A hollow steel beam inside each track of an underwater crawler must stay dry at 30 m, and this part closes one of its ends by welding. The beam is a 50 × 50 mm tube with a 3 mm wall and outside corners of 4.5 mm radius; measured from its centre line, the end is upright from 25 mm below to 5 mm below, then slopes back at 45 degrees to the top, with a 3 mm radius at the knee. Water presses on it with 3 bar, and the yearly need is 240.

One bent plate covers both the upright and the sloping face, so there is no weld across the knee. It is laser-cut from 3.04 mm S235, which welds to the beam, and bent once by 45 degrees. The inside radius equals the sheet's thickness and so follows the beam's knee.

The plate is 48 mm wide, 1 mm in from each side of the beam, and it stops 1 mm short of the bottom edge. On the slope it ends 2 mm below the beam's top. The ledges at the sides and the bottom give the weld a corner to lie in, and the plate laps the wall by 2 mm there.

At the top the plate laps the wall by 1.4 mm. If it ended 1 mm lower it would have no lap: it would stop just at the inner edge of the 3 mm wall, which the slope cuts to a 45 degree feather edge, so a thin wall or a short plate would leave a slit and the weld could burn through. The plate's outer edge stands 0.15 mm above the beam's top, and at the beam's front end the yoke that tightens the track slides 1 mm above the beam. The top weld is therefore dressed flush with the beam's top, which leaves it a throat of 2 mm.

All four corners are rounded to 3.5 mm, which keeps a ledge of at least 1 mm all the way round. Left square, the two lower ones would stand 0.45 mm out past the tube's rounded ones, and the two upper ones would come within 0.2 mm of the tube's rounded edge.

The larger open panel, on the slope, is 44 mm wide and about 38 mm long. At 3 bar the stress is roughly 0.3 × 0.3 × 44² / 3.04² = 19 MPa, so the sheet is chosen for easy welding rather than for strength.

The part in CadQuery (millimetres):

```python
"""Beam cap."""

import cadquery as cq

T3 = 3.04
BEAM = (50, 50, 3)
BEAM_NOSE = 30
Z = cq.Vector(0, 0, 1)


def outside_of(line, t):
    """The corners of a folded sheet's outer face, from those of its inner face (which turns to the left)."""
    points = [cq.Vector(*p) for p in line]
    right = [(b - a).normalized().cross(Z) for a, b in zip(points, points[1:])]
    shifts = [right[0], *((m + n) * (1 / (1 + m.dot(n))) for m, n in zip(right, right[1:])), right[-1]]
    return [((p + s * t).x, (p + s * t).y) for p, s in zip(points, shifts)]


BEAM_CAP_LINE, BEAM_CAP_W = [(0, -BEAM[0] / 2 + 1), (0, BEAM[0] / 2 - BEAM_NOSE), (-BEAM_NOSE + 2, BEAM[0] / 2 - 2)], BEAM[1] - 2
BEAM_CAP_R = 1.5 * BEAM[2] - 1  # keeps 1 inside the tube's corners, which are rounded to 1.5 walls
line = BEAM_CAP_LINE
t = T3
width = BEAM_CAP_W

outer = outside_of(line, t)
result = (
    cq.Workplane("XY", origin=(0, 0, -width / 2))
    .polyline(line + outer[::-1])
    .close()
    .extrude(width)
    # the bend, inside and outside
    .edges(cq.selectors.NearestToPointSelector((*line[1], 0)))
    .fillet(t)
    .edges(cq.selectors.NearestToPointSelector((*outer[1], 0)))
    .fillet(2 * t)
    # the four corners, whose edges are as long as the sheet is thick
    .edges()
    .filter(lambda e: abs(e.Length() - t) < 0.01)
    .fillet(BEAM_CAP_R)
)
```
